- Job: closes the right wing tip of a small drone and carries its fin.
- Positions: x from the centreline, right negative; y from the trailing edge, forward negative; z from the plane where the skins meet.
- The skins, 0.8 mm thick, end at x = -403 and are glued on. The space between them is about 14 mm deep at y = -98 and 8 mm at y = -42.
- The fin is a flat 1 mm plate with three 2.4 mm holes at (y, z) = (-98, 2.5), (-68, 1) and (-42, 0). It must come off for repair.
- Fin load: 3 N sideways, 35 mm below the holes, plus knocks.
- A strip closes the tip ahead of y = -116.
- The elevon's cut-out ends at x = -383 and starts at y = -29; close the wing beside it.
- An antenna wire drops through the lower skin at x = -393, y = -58.
- 200 a year.

The fin wants a firm face and real screw depth in a wing that is only 8 mm deep at the rear screw. I print the rib in PA12, shaped to the inside of both skins less a glue line.

The outer wall is 2.65 mm thick and stands 0.15 mm proud of the skins, so the fin beds on the rib and not on their cut edges. Behind each hole is a 6 mm wide boss, about 10 mm deep, with a 1.8 mm pilot for a 2.2 x 9.5 thread-forming screw. The fin's 3 N x 35 mm = 105 N mm, over 3.5 mm from the screws to the wall's edge, pulls 30 N, or 10 N a screw.

Separate bosses leave the antenna wire its way at y = -58. At the rear, a 3 mm web and a 2 mm side wall close the wing round the elevon's cut-out.

CAD program (build123d, mm):

```python
"""Right tip rib."""

import functools
import math
from bisect import bisect
from build123d import *

TIP, NOSE = 403, -374
ROOT_CHORD, SWEEP = 362, 17
SKIN = 0.8
BOND = 0.1
EDGE, TOP_RAMP, BELLY_RAMP = 0.6, 0.09, 0.15  # trailing edge: half thickness and slopes
CROWN = 0.094  # upper surface over chord
LIP, LIP_RADIUS = 33, 6  # length and radius of the leading edge's underside
NOSE_BLEND = 280
TIP_ROWS = [(0, 0), (345, 0), (370, 1), (381, 4), (389.5, 10), (394, 20), (397, 38), (400, 66), (403, 94), (404, 103), (406, 118), (412, 140)]  # x, chord lost
TIP_THINNING = [(0, 1), (365, 1), (385, 0.97), (397, 0.85), (403, 0.82), (413, 0.9)]  # x, share of the crown
BELLY_ROWS = [(0, 10), (300, 10), (370, 7.5), (403, 4.5), (413, 4)]  # x, depth
PROFILE = [(0, 0), (0.025, 0.35), (0.05, 0.49), (0.1, 0.68), (0.2, 0.9), (0.3, 0.98), (0.4, 0.95), (0.5, 0.82), (0.6, 0.62), (0.7, 0.39), (0.78, 0.23),
           (0.82, 0.18)]  # share of chord, of crown
HUMP_SPAN = [(0, 10), (80, 10), (140, 8), (250, 0), (413, 0)]  # extra depth over battery and camera
HUMP_CHORD = [(0, 0), (0.03, 0), (0.15, 1), (0.3, 1), (0.75, 0), (1, 0)]
NOSE_ROWS = [(-396, 0), (-386, 20), (NOSE, 25), (-355, 26), (-345, 26)]  # y, radius
CHIN_ROWS = [(-330, 24), (-310, 20), (-285, 15), (-250, -4), (-215, -20), (0, -55)]
SPINE_ROWS = [(-330, 30), (-310, 35), (-285, 36), (-250, 26), (-215, -20), (0, -55)]
NOSE_FLARE = [(-400, 1), (-376, 1), (-364, 0.9), (-350, 0.66), (-320, 0.4), (-290, 0.29), (-200, 0.25), (0, 0.25)]  # y, height over width
STATIONS = [0, 6, 12, 17, 21, 24, 27, 30, 34, 39, 45, 52, 60, 70, 82, 96, 112, 130, 150, 172, 196, 222, 248, 273, 296, 316, 333, 347, 359, 369, 377,
            383, 388, 392, 395, 397.5, 399.5, 401, 402.2, 403.2, 404.3, 405.6, 407.5, 410, 413]
PILOT, PILOT_DEPTH = 1.8, 9.2  # for the 2.2 x 9.5 thread-forming screws
HINGE_TIP = (383, -29)
FIN_SCREWS = [(-98, 2.5), (-68, 1), (-42, 0)]


def curve(rows):
    """A smooth curve through the rows that never overshoots them."""
    xs, ys = zip(*rows)
    rates = [(d - c) / (b - a) for a, b, c, d in zip(xs, xs[1:], ys, ys[1:])]
    slopes = [rates[0], *(2 * p * q / (p + q) if p * q > 0 else 0 for p, q in zip(rates, rates[1:])), rates[-1]]

    def value(x):
        if not xs[0] < x < xs[-1]:
            k = 0 if x <= xs[0] else -1
            return ys[k] + slopes[k] * (x - xs[k])
        k = bisect(xs, x) - 1
        h = xs[k + 1] - xs[k]
        t = (x - xs[k]) / h
        return (1 + 2 * t) * (1 - t) ** 2 * ys[k] + t * (1 - t) ** 2 * h * slopes[k] + t * t * (3 - 2 * t) * ys[k + 1] + t * t * (t - 1) * h * slopes[k + 1]

    return value


def blend(a, b, reach):
    """The larger of two values, with a fillet where they cross."""
    return max(a, b) + max(reach - abs(a - b), 0) ** 3 / (6 * reach * reach)


tip_loss, tip_thinning, belly_depth, hump_span, hump_chord, nose_flare = map(curve, (TIP_ROWS, TIP_THINNING, BELLY_ROWS, HUMP_SPAN, HUMP_CHORD, NOSE_FLARE))
profile = curve([(math.sqrt(u), v) for u, v in PROFILE + [(u, (1 - u) * TOP_RAMP / CROWN) for u in (0.85, 0.9, 0.95, 1)]])
nose_square = {side: curve([(y, r * abs(r)) for y, r in NOSE_ROWS + rows]) for side, rows in ((1, SPINE_ROWS), (-1, CHIN_ROWS))}


def chord(x):
    return ROOT_CHORD - math.hypot(x, 8 * max(1 - abs(x) / 40, 0) ** 2) * math.tan(math.radians(SWEEP)) - tip_loss(abs(x))


def height_squared(x, y, side):
    """Aerofoil and nose blended into one surface; negative ahead of the leading edge."""
    c = chord(x)
    s = y + c
    if s <= 0:
        foil = 2 * LIP_RADIUS * s
    elif side > 0:
        thinning = 1 - (1 - tip_thinning(abs(x))) * min(max((-y - 40) / 60, 0), 1)
        foil = (thinning * CROWN * c * profile(math.sqrt(s / c)) + hump_span(abs(x)) * hump_chord(s / c) + EDGE * min(s / c / 0.8, 1)) ** 2
    else:
        foil = blend(-belly_depth(abs(x)), BELLY_RAMP * y - EDGE, 4) ** 2 * (1 - max(1 - s / LIP, 0) ** 4)
    return blend(foil, nose_square[side](y) - (x * nose_flare(y)) ** 2, NOSE_BLEND)


def height(x, y, side):
    """From the chord plane to the upper (1) or lower (-1) surface."""
    if y > -5:
        return EDGE - y * (TOP_RAMP if side > 0 else BELLY_RAMP)
    return math.sqrt(max(height_squared(x, y, side), 0))


@functools.cache
def leading_edge(x):
    ahead, behind = -400, -60
    while behind - ahead > 1e-9:
        y = (ahead + behind) / 2
        ahead, behind = (ahead, y) if height_squared(x, y, -1) > 0 else (y, behind)
    return behind


def surface_point(x, t, side, depth, end):
    """The point at t (0 to 1) from the leading edge to y = end, so deep under the surface."""
    def outside(x, t):
        y = leading_edge(x) + (end - leading_edge(x)) * t * t * (3 - t) / 2
        return Vector(x, y, side * height(x, y, side) if t > 0 else 0)

    if not depth:
        return outside(x, t)
    across = outside(x + 0.02, t) - outside(x - 0.02, t)
    along = outside(x, t + 0.002) - outside(x, t - 0.002) if t else Vector(0, 0, side)
    return outside(x, t) - across.cross(along).normalized() * depth * side


def foil_edge(x, side, depth, end, count=36):
    points = [surface_point(x, k / count, side, depth, end) for k in range(count + 1)]
    if abs(x) == STATIONS[-1]:
        points = [Vector(x, p.Y, p.Z) for p in points]
    return Edge.make_spline(points, parameters=[k / count for k in range(count + 1)])


def lines(*points):
    return [Edge.make_line(a, b) for a, b in zip(points, points[1:])]


SPAN = [-x for x in STATIONS[:0:-1]] + STATIONS


@functools.cache
def room():
    """All that is inside the wing, less a glue line."""
    sections = []
    for x in SPAN:
        top, bottom = (foil_edge(x, side, SKIN + 0.7 * BOND, -10) for side in (1, -1))
        sections.append(Wire([top, *lines(top @ 1, bottom @ 1), bottom]))
    return Solid.make_loft(sections)


CUT, KEEP = Mode.SUBTRACT, Mode.INTERSECT


def block(xs, ys, zs, mode=Mode.ADD):
    with Locations((sum(xs) / 2, sum(ys) / 2, sum(zs) / 2)):
        Box(*(abs(b - a) for a, b in (xs, ys, zs)), mode=mode)


def rounds(places, d, span, axis="z", mode=Mode.ADD):
    """Cylinders along an axis, at places given in the two other coordinates."""
    mid, turn = sum(span) / 2, {"x": (0, 90, 0), "y": (90, 0, 0), "z": (0, 0, 0)}[axis]
    with Locations(*[{"x": (mid, a, b), "y": (a, mid, b), "z": (a, b, mid)}[axis] for a, b in places]):
        Cylinder(d / 2, abs(span[1] - span[0]), rotation=turn, mode=mode)


def holes(places, d, span, axis="z"):
    rounds(places, d, span, axis, CUT)


FIN_FACE, TIP_RIB_NOSE = TIP + 0.15, -116


@functools.cache
def make_left_tip_rib():
    with BuildPart() as rib:
        block((TIP - 2.5, FIN_FACE), (TIP_RIB_NOSE, -14), (-10, 20))
        block((HINGE_TIP[0] + 1, TIP), (-33, -30), (-10, 20))
        block((HINGE_TIP[0] + 1, HINGE_TIP[0] + 3), (-33, -14), (-10, 20))
        for y, _ in FIN_SCREWS:
            block((FIN_FACE - PILOT_DEPTH - 0.8, TIP), (y - 3, y + 3), (-10, 20))
        add(room(), mode=KEEP)
        holes(FIN_SCREWS, PILOT, (FIN_FACE - PILOT_DEPTH, TIP + 1), "x")
    return rib.part


part = make_left_tip_rib()

with BuildPart() as other:
    add(part)
    mirror(about=Plane.YZ, mode=Mode.REPLACE)

result = other.part
```
